A reception robot's battery is pushed up into the base from below and stands on a door. Something must keep it from hopping and from sliding fore and aft; that is this part. 1,000 a year, dry and indoors.

Datum: centre of the battery's top face. The pack is 80 wide, 180 long and 120 tall, and weighs 2.3 kg. Four pillars with M4 threads end 4 mm above the datum, at ±50 across and ±22 along. A foam pad, 56 x 150 and 6 thick, goes between battery and part and is to be squeezed to 4.

Allow 45 N upward, twice the pack's weight.

The pillars' height already sets the squeeze of the foam, so a flat sheet across them does the holding down. It is 1.5 mm DC01, laser cut, bent and zinc plated.

The sheet is a cross. One arm, 60 mm wide, runs along the battery. Both its ends are bent down and reach 12 mm below the battery's top. They stand 181 apart inside, half a millimetre clear of the pack at each end, and stop it from sliding as the robot brakes.

The other arm, 116 x 60, reaches out to the pillars with four 4.5 mm holes. With 45 N upward, each side carries 22.5 N on a 20 mm lever: 450 N mm over a 60 x 1.5 section is 20 MPa, far below yield.

The model, in build123d:

```python
"""Battery strap. z = 0 is its underside, on the pillars' ends: 4 above the datum on the battery's top."""

from build123d import *

SHEET = 1.5
CLEAR = {3: 3.4, 4: 4.5, 5: 5.5, 6: 6.6, 8: 8.5}
BATTERY = (80, 180, 120)
BATTERY_PLAY = 0.5
STRAP_POST = (50, 22)
CUT = Mode.SUBTRACT


def corners(x, y):
    return [(sx * x, sy * y) for sx in (-1, 1) for sy in (-1, 1)]


def bent(line, t, r):
    """The section of a sheet t thick, bent along the middle line with inside radius r."""
    points = [Vector(*p) for p in line]
    ways = [(b - a).normalized() for a, b in zip(points, points[1:])]
    normals = [Vector(-w.Y, w.X) for w in ways]
    mitres = [normals[0], *((m + n) / (1 + m.dot(n)) for m, n in zip(normals, normals[1:])), normals[-1]]
    left, right = ([p + m * (side * t / 2) for p, m in zip(points, mitres)] for side in (1, -1))
    section = Face(Wire.make_polygon(right + left[::-1]))
    for k in range(1, len(points) - 1):
        inner, outer = (left, right) if ways[k - 1].cross(ways[k]).Z > 0 else (right, left)
        for corner, radius in ((inner[k], r), (outer[k], r + t)):
            section = section.fillet_2d(radius, [section.vertices().sort_by_distance(corner)[0]])
    return section


def drill(d, spots):
    """Round holes in the sketch that is open. A hole at a thread's own diameter is tapped."""
    with Locations(*spots):
        Circle(d / 2, mode=CUT)


end = BATTERY[1] / 2 + BATTERY_PLAY + SHEET / 2
with BuildPart() as strap:
    extrude(Plane.YZ * bent([(-end, -16), (-end, SHEET / 2), (end, SHEET / 2), (end, -16)], SHEET, SHEET), 30, both=True)
    with BuildSketch():
        RectangleRounded(2 * STRAP_POST[0] + 16, 2 * STRAP_POST[1] + 16, 5)
        drill(CLEAR[4], corners(*STRAP_POST))
    extrude(amount=SHEET)

result = strap.part
```
